Between a motor driver board and the aluminium plate above it is a 0.5 mm gap. Fill it so that heat crosses but current doesn't.

Datum: the joint's axis; 0° points to the side port.

- The gap is set by three washers, 7 mm across, at radius 29.5 and 60°, 180° and 300°. They must stay metal to metal.
- A 15 mm bearing on the axis stands 0.2 mm below the plate.
- Solenoid: 12 mm across, at radius 28.5, 120°.
- Socket: 2 mm deep radially, 10 mm wide, at radius 24.5, 240°.
- Two M2.5 screws end at the plate's underside, 18 mm out along 240° and 7.5 mm to either side.
- Plugs need everything beyond x = 16.5.

The board may reach 85 °C. Its face here has no components. Quantity: 12,000 a year.

Dry contact would leave air between board and plate, and paste would not insulate reliably over solder and vias. A soft silicone sheet does both jobs. It is 0.6 mm thick, so the washers squeeze it by 0.1 mm, enough to follow small unevenness without bowing the board.

A plain 51 mm disc would end 0.5 mm inside the washers, which is too little to keep it from creeping under them and loosening the posts. Silicone keeps its volume: squeezed from 0.6 to 0.5 mm, it grows by a fifth in area, and its rim can move out by up to 2.4 mm. So a round notch, 13 mm across, about each washer's centre leaves 3 mm. A 17 mm eye would clear the bearing by only 1 mm, and the sheet can grow inward too, by about 2 mm; a 21 mm eye leaves 3 mm all round. One straight edge leaves room for the plugs. At x = 16.5, the same growth could carry it 1.6 mm past that line, so it is cut at x = 15, from where it reaches 16.4. Notches clear solenoid and socket by 1 mm; the squeezed rim may touch these two, which does no harm. Two 3 mm holes keep the pad off the screws' ends.

The part is flat with no fine detail, so a steel-rule die cuts it from sheet. Inside and outside corners have 0.8 mm radii, so that the soft sheet doesn't tear when it is handled.

CAD program (OpenSCAD, mm):

```openscad
// Small thermal pad.

$fn = 180;

coil_r = 6;
pad = 0.6;
washer_d = 7;
pad_room = 3;  // round washers and bearing, into which the squeezed pad can grow
plug_room = 1.5;  // the same, at the plugs
head_screws = [4, 7.5];
head_pins = 10.5;
head_pitch = 2;

// The sizes of the small joint module round this part: radii, and places in degrees.
r = 38;
posts = [60, 180, 300];
post_r = 29.5;
steady_d = 15;  // bearing on the axis: outside
pin_r = 28.5;  // solenoid
pin_at = 120;
socket_row = 22.5;
disc_r = 14;  // encoder disc and its read head
head_at = 240;

pad_r = post_r - 4;
eye = steady_d / 2 + pad_room;
screw_hole = 3;
corner = 0.8;
post_hole = washer_d + 2 * pad_room;
eps = 0.1;

// A cut of the given width, from a distance out of the axis outward.
module outward(from, width, at = 0) {
    rotate(at) translate([from, -width / 2]) square([r, width]);
}

// Rounds all corners, outer ones first, then inner ones.
module round_corners(c) {
    offset(r = -c) offset(delta = c)
        offset(r = c) offset(delta = -c)
            children();
}

// The outline of the pad, cut away for the plugs, the solenoid and the read head's socket.
module blank() {
    difference() {
        circle(pad_r);
        outward(socket_row - 6 - plug_room, 2 * (post_r * sin(min(posts)) - 4));
        outward(pin_r - coil_r - 1, 2 * coil_r + 2, pin_at);
        outward(disc_r + head_pins - 2, 4 * head_pitch + 4, head_at);
        for (a = posts)  // notches in the pad's rim
            rotate(a) translate([post_r, 0]) circle(d = post_hole);
    }
}

difference() {
    linear_extrude(pad) round_corners(corner) blank();
    translate([0, 0, -eps]) cylinder(r = eye, h = pad + 2 * eps);
    for (side = [-1, 1])
        rotate(head_at)
            translate([disc_r + head_screws[0], side * head_screws[1], -eps])
                cylinder(d = screw_hole, h = pad + 2 * eps);
}
```
